When two hi-hat cymbals shut flat, air is trapped between them. A small screw under the lower one tips it a little. Please design that screw; we need 20,000 a year.

Datum: the underside of the steel washer that carries the cymbal, and the column's axis. The washer rocks on the seat's rim, 27 mm beyond the axis on the far side. The screw's line meets the washer 17.5 mm out and leans outward by 12 degrees as it goes down. It runs in an M5 thread in the nylon seat, whose boss ends 12.5 mm down that line. Below the boss, the seat's socket is about 12 mm in radius.

A stainless spring goes round the screw under the boss: 7 mm outside, 5.4 mm inside, 25 mm free, to be fitted at about 19 mm with some 12 N.

At least 3 degrees of tilt, set with the fingers while playing. A hard foot puts about 200 N on the tip.

Fingers turn it, a steel washer rests on it, and a spring keeps it from walking. That makes it a headed screw: C10C, cold headed, thread and knurl rolled, nickel plated.

The M5 shank is 31 mm long. With the tip just under the washer, the head sits 18.8 mm below the boss, which is the spring's fitted length. One turn lifts the washer 0.78 mm over a 44.5 mm lever, or 1°, so 3° takes about three turns. 200 N on the M5 core gives about 16 MPa.

The head is 9.5 mm across, which holds the 7 mm spring, and 8 mm high for two fingertips. Thanks to the lean there are over 7 mm between it and the seat's socket.

The tip tapers over 2 mm to a 2.6 mm flat, so it enters the thread easily and slides on the washer. The screw has no stop of its own; it can go about 10 mm in, until the spring is solid.

The part in FreeCAD (millimetres):

```python
"""Tilt screw, drawn head up about its own axis; z = 0 is the head's face that bears on the spring. In the stand the tip points up, to the washer."""

import FreeCAD as App
import Part
from FreeCAD import Vector

TILT_D = 5
TILT_L = 31
TILT_HEAD = 9.5
TILT_HEAD_H = 8


def knurled_screw(d, length, head, head_h, point):
    """Profile of a screw with a knurled head above z = 0 and a point of that length."""
    return [(0, -length), (max(d / 2 - point * 0.6, 0.4), -length), (d / 2, point - length), (d / 2, 0), (head / 2 - 0.8, 0), (head / 2, 0.8),
            (head / 2, head_h - 1.2), (head / 2 - 1.2, head_h), (0, head_h)]


TILT_SCREW = knurled_screw(TILT_D, TILT_L, TILT_HEAD, TILT_HEAD_H, 2)

points = [Vector(x, 0, z) for x, z in TILT_SCREW]
profile = Part.Face(Part.makePolygon(points + points[:1]))
result = profile.revolve(Vector(0, 0, 0), Vector(0, 0, 1), 360)
Part.show(result)
```
